Each wheel of a small mower is driven by a motor and gearbox of 0.55 kg, bolted to the side wall at one end only. This part holds the barrel down 34 mm from the bolted face.

Requirements, from the barrel's axis:
- Barrel: 42 mm in diameter, lying in a half-round cradle that supports it from below.
- Two plastic posts, 9 mm across, stand 29 mm to either side. Their tops are level with the axis and have 3.1 mm pilot holes.
- A shock in the parcel lifts the barrel with 160 N.
- The barrel must not rattle, whatever the tolerances.
- Dry, inside a closed housing, warm from the motor.
- 60,000 a year, fitted from above with a screwdriver.

A strap over the top half of the barrel does the job: a half ring 3 mm thick with a flat foot on each side, 69 mm over both feet. Two thread-forming screws go through 4.3 mm holes into the posts.

To stop rattle, the feet start 0.2 mm above the posts when the ring touches the barrel. Tightening the screws uses up that gap and draws the ring tight.

Under 160 N each foot carries 80 N. The lever from the ring's outer face to the screw's axis is 5 mm, so the foot, 13 x 3 mm, sees 80 x 5 / 19.5 = 21 MPa. Over a plain section, glass-filled PA6 bears that easily, also when warm, and creeps less than an unfilled plastic would under the screws' steady pull.

This bending pulls hardest in the corner between the foot's top and the ring, and tightening the screws bends the same corner. A sharp corner can raise the stress there two to three times, to about 60 MPa. Both corners therefore have a radius of 1 mm, a third of the foot's thickness. With it the stress rises only about one and a half times, to 32 MPa from the shock alone, which the warm plastic still bears. Tightening is not in that figure. If the foot alone took up the 0.2 mm over its 5 mm lever, its surface would stretch by 1.5 x 3 x 0.2 / 5² = 3.6%, about where dry glass-filled PA6 breaks. Ring and posts give too and take a share, but how much is open, so the first straps must be screwed down, kept warm for some days and searched for cracks in both corners. The radius ends 0.65 mm short of the 7.4 mm screw head, so the head sits flat.

It is injection moulded with the core standing up into the arch. For that the strap narrows from 13 mm at the feet to 12 mm at the crown, and no slide is needed.

CAD program (CadQuery, mm):

```python
"""Gearbox clamp. A strap over the gearbox; its feet stand a little above the posts, so that the screws draw it tight."""

import cadquery as cq

WALL = 3
CLEAR = 4.3

GEARBOX_D = 42
CLAMP_SCREW_X = 29
CLAMP_GAP = 0.2
FOOT_R = 1  # in the corners between feet and ring; it clears the screw heads

r = GEARBOX_D / 2

feet = (
    cq.Workplane("XZ")
    .center(0, CLAMP_GAP + WALL / 2)
    .rect(2 * CLAMP_SCREW_X + 11, WALL)
    .extrude(7, both=True)
)
bore = cq.Workplane("XZ").circle(r).extrude(8, both=True)
below = cq.Workplane("XZ").center(0, CLAMP_GAP - 20).rect(80, 40).extrude(8, both=True)

# The strap narrows upward from the feet
drafted = (
    cq.Workplane("YZ")
    .polyline([(-6.5, 0), (6.5, 0), (6, r + WALL + 1), (-6, r + WALL + 1)])
    .close()
    .extrude(40, both=True)
)
screws = (
    cq.Workplane("XY")
    .pushPoints([(-CLAMP_SCREW_X, 0), (CLAMP_SCREW_X, 0)])
    .circle(CLEAR / 2)
    .extrude(6)
)

clamp = (
    cq.Workplane("XZ")
    .circle(r + WALL)
    .extrude(7, both=True)
    .union(feet)
    .cut(bore)
    .cut(below)
    .edges("|Y")
    .edges(cq.selectors.BoxSelector((-r - WALL, -1, WALL), (r + WALL, 1, r)))
    .fillet(FOOT_R)
    .intersect(drafted)
    .cut(screws)
)

result = clamp
```
